A flyback transformer needs its mains-side coil. It goes directly on a tube of 11.5 x 6.2 mm with 1.6 mm corners, between flanges 12.8 mm apart, and may build up 0.7 mm at most, because other coils follow. The core has a total gap of 0.3 mm and must stay under 0.3 T at 0.7 A peak; the current is 0.25 A rms. The output coil has 8 turns and works at about 12.5 V with its diode, and the switch allows about 100 V reflected from it. Both ends finish on 0.8 mm pins, 9.5 mm from the coil's centre on the same side, at 2.5 and 7.5 mm across; the outer one goes to the switch. The coil's axis lies 7 mm above the board. The flange on the pins' side is 1.2 mm thick and has a notch for the leads below the tube, 9.5 mm wide and central. Under the pin rail there is 1.1 mm of height above the board. Volume is 100,000 a year.

The turns follow from the reflected voltage: 100 / 12.5 x 8 = 64. With them the gap sees 4π x 10⁻⁷ x 64 x 0.7 / 0.0003 = 0.19 T, well under the limit.

Enamelled copper wire of 0.25 mm carries 0.25 A at about 5 A/mm². It is machine wound in two layers, 0.55 mm thick together. An even number of layers brings the finish back to the side of the start, where both pins are.

The two leads drop down at the flange and are wrapped round their pins in coils 0.7 mm high, which fit under the rail. The start goes to the outer pin, so the end with the switching voltage lies in the inner layer.

The part in CadQuery (millimetres):

```python
"""Primary winding."""

import cadquery as cq

END_PLAY = 0.2
CORE_UP = 7
WINDOW_DEEP = 7.7
CENTRE_W = 8.9
CENTRE_T = 3.6
FORMER_T = 1.2
FORMER_PLAY = 0.1
TUBE_R = 1.6
RAIL_UNDER = 1.1
PIN_D = 0.8
PIN_PITCH = 5
WRAP_H = 0.7
PRIMARY_ROW = -9.5
PINS = [(k * PIN_PITCH, PRIMARY_ROW) for k in (-1.5, -0.5, 0.5, 1.5)]
LAYER = 0.55
TUBE_W, TUBE_T = (size + 2 * (FORMER_PLAY + FORMER_T) for size in (CENTRE_W, CENTRE_T))
COIL_L = 2 * (WINDOW_DEEP - FORMER_PLAY - FORMER_T)
LEAD_OUT = TUBE_W / 2 - TUBE_R - END_PLAY


def round_tube(build):
    """The bobbin's tube, as long as the coil, with so much wound on it."""
    return (
        cq.Workplane("XZ", origin=(0, 0, CORE_UP))
        .box(TUBE_W + 2 * build, TUBE_T + 2 * build, COIL_L)
        .edges("|Y")
        .fillet(TUBE_R + build)
    )


def wire(points, d):
    """A round lead bent along the points, which sets off along -y."""
    path = cq.Wire.makePolygon([cq.Vector(*p) for p in points]).fillet(0.7 * d)
    return cq.Workplane("XZ", origin=points[0]).circle(d / 2).sweep(cq.Workplane(obj=path))


d, pins = 0.25, (PINS[3], PINS[2])
z, turn, wrap = CORE_UP - TUBE_T / 2 - LAYER / 2, -(COIL_L + FORMER_T + d) / 2, RAIL_UNDER / 2

# The turns are drawn as the room that they fill
coil = round_tube(LAYER).cut(round_tube(0))
for x, y in pins:
    out = max(-LEAD_OUT, min(x, LEAD_OUT))
    lead = wire([(out, 1 - COIL_L / 2, z), (out, turn, z), (out, turn, wrap), (x, y, wrap)], d)
    turns = cq.Workplane(origin=(x, y, wrap)).cylinder(WRAP_H, PIN_D / 2 + d)
    pin = cq.Workplane(origin=(x, y, wrap)).cylinder(RAIL_UNDER, PIN_D / 2)
    coil = coil.union(lead).union(turns).cut(pin)

result = coil
```
